Four saddles join the landing gear's cross tubes to the underside of a drone's hub. The tube is 30 mm across, runs along x and may not be drilled; a cap closes round it from below, and the screws into the hub pass up through cap and saddle, with their heads under the cap. From the saddle's middle on the hub's flat underside, two M5 threads lie on one diagonal of the points (±14.8, ±19.1), and on the other diagonal at the opposite side of the aircraft, while two fixed screw heads, 9.5 mm across, lie at x = ±24, 3 mm off the tube's line. A full tank hangs on the gear: 52 kg at the highest thrust, 85 mm forward of the middle, pulls each front saddle down with about 270 N. It gets wet; 400 are needed a year.

One section runs through the whole part, so it is sawn from an extruded 6063 profile, then drilled and tapped in a jig. The cap can come from the same bar.

The block is 48 mm wide and 20 mm high, with 6 mm of metal between hub and tube. Its round seat stops 1 mm short of the tube's middle. A cap of the same section then leaves a 2 mm gap, so the screws grip the tube before the halves meet, and no hole is needed in it.

The length is 38 mm: the fixed screw heads begin 19.25 mm from the middle, and the saddle ends at 19.

It has all four 5.5 mm holes, of which each place uses two, so left and right are one part. The holes pass the tube with 1.4 mm of metal between. Two M5 threads at y = ±19, halfway along, draw up the cap.

The part in FreeCAD (millimetres):

```python
"""Saddle, drawn upside down: its face to the hub lies on z = 0, and the tube above it."""

import FreeCAD as App
import Part
from FreeCAD import Vector

CLEAR = {3: 3.4, 4: 4.5, 5: 5.5, 6: 6.6, 8: 9}


def four(x, y):
    return [(x, y), (-x, y), (-x, -y), (x, -y)]


ARMS = 8
AZIMUTHS = [360 / ARMS * (k + 0.5) for k in range(ARMS)]
FORK_MID = -27
FORK_SCREWS = [(FORK_MID + x, y) for x in (-12, 12) for y in (-21, 21)]
LEG_D = 30
SADDLE_L = 38
SADDLE_W = 48
SADDLE_T = 6
SADDLE_H = 20
SADDLE_HOLES = four(*tuple(App.Rotation(Vector(0, 0, 1), AZIMUTHS[1]).multVec(Vector(FORK_SCREWS[-1][0] - FORK_MID, FORK_SCREWS[-1][1], 0)))[:2])  # for the screws into the hub: a saddle uses one diagonal, the other saddle on its tube the other
SADDLE_SCREWS = [(0, -19), (0, 19)]  # they draw the cap up to the saddle

screw_hole = 5

block = Part.makeBox(SADDLE_L, SADDLE_W, SADDLE_H, Vector(-SADDLE_L / 2, -SADDLE_W / 2, 0))
tube = Part.makeCylinder(LEG_D / 2, SADDLE_L + 2, Vector(-SADDLE_L / 2 - 1, 0, SADDLE_T + LEG_D / 2), Vector(1, 0, 0))
holes = [Part.makeCylinder(CLEAR[5] / 2, SADDLE_H + 2, Vector(x, y, -1)) for x, y in SADDLE_HOLES]
holes += [Part.makeCylinder(screw_hole / 2, SADDLE_H + 2, Vector(x, y, -1)) for x, y in SADDLE_SCREWS]

result = block.cut([tube] + holes).removeSplitter()
Part.show(result)
```
